This plate closes the back of a press's base, where air and mains come in. It carries none of the press force. Sizes in mm, y from the centre, z from the floor.

- It stands between side plates with inner faces at y ±189.12, from the soles at z 45 up to a tray at z 880.
- An air receiver inside, 270 wide and 344 high with its pressure switch, must pass in and out. It is lifted 70 from its seat at z 54.5 to do so.
- A removable cover closes that way, with M6 screws at y ±154, z 96 and 504.
- An air service unit of about 1 kg hangs outside on M6 screws at y 0, z 625 and 695.
- Air hose: snap bushing for a 16 mm hole at y 125, z 565.
- Mains gland: M20 x 1.5 at y -125, z 565.
- Receiver drain: M14 x 1 at y 0, z 70.
- 60 presses a year.

The receiver decides the opening. Lifted by 70 mm it spans z 124.5 to 468.5, and it is 270 mm wide. An opening of 280 x 380 mm, from z 110 to 490, lets it through with 5 mm on either side, 14 mm below and 21 mm above. The receiver can thus be changed without taking the drive apart.

The plate is laser-cut from 9.53 mm S235 and welded in, where it also holds the rear ends of the side plates at their distance. As it carries no press force, the thickness serves the threads. M6 gets 1.6 diameters, and the mains gland and the drain fitting screw straight in without nuts inside.

The connections keep clear of the opening. Hose, mains and service unit lie above it, and the drain lies below it, near the floor. The opening's corners are rounded to 25 mm.

CAD program (OpenSCAD, mm):

```openscad
// Rear plate, lying flat: x is the press's y, y is the height above the floor, and z points out to the rear.

$fn = 96;

SIDES = [-1, 1];  // either side of a middle
PLATE_10 = 9.53;
PLATE_16 = 15.88;
SOLE = 45;  // the skids' thickness
HALF = 205;  // over the side plates
INNER = HALF - PLATE_16;
TRAY_Z = 880;
SERVICE = [280, 380, 300];  // opening: wide, high, middle above the floor
AIR_ENTRY = [125, 565];  // y, z
MAINS_ENTRY = [-125, 565];
DRAIN_OUTLET = [0, 70];
SERVICE_UNIT_Z = 660;
WIDE_GROMMET = [11, 16];

module oblong(w, h, r) {
    offset(r) offset(delta = -r) square([w, h], center = true);
}

module holes(d, places) {
    for (p = places) translate(p) circle(d = d);
}

// A plate's outline from side plate to side plate.
module across(v0, v1, half = INNER) {
    translate([-half, v0]) square([2 * half, v1 - v0]);
}

SERVICE_SCREWS = [for (u = SIDES, v = SIDES) [u * (SERVICE[0] / 2 + 14), SERVICE[2] + v * (SERVICE[1] / 2 + 14)]];

linear_extrude(PLATE_10) difference() {
    across(SOLE, TRAY_Z);
    translate([0, SERVICE[2]]) oblong(SERVICE[0], SERVICE[1], 25);
    holes(6, SERVICE_SCREWS);
    holes(6, [for (s = SIDES) [0, SERVICE_UNIT_Z + s * 35]]);
    holes(WIDE_GROMMET[1], [AIR_ENTRY]);
    holes(20, [MAINS_ENTRY]);  // M20 x 1.5
    holes(14, [DRAIN_OUTLET]);  // M14 x 1
}
```
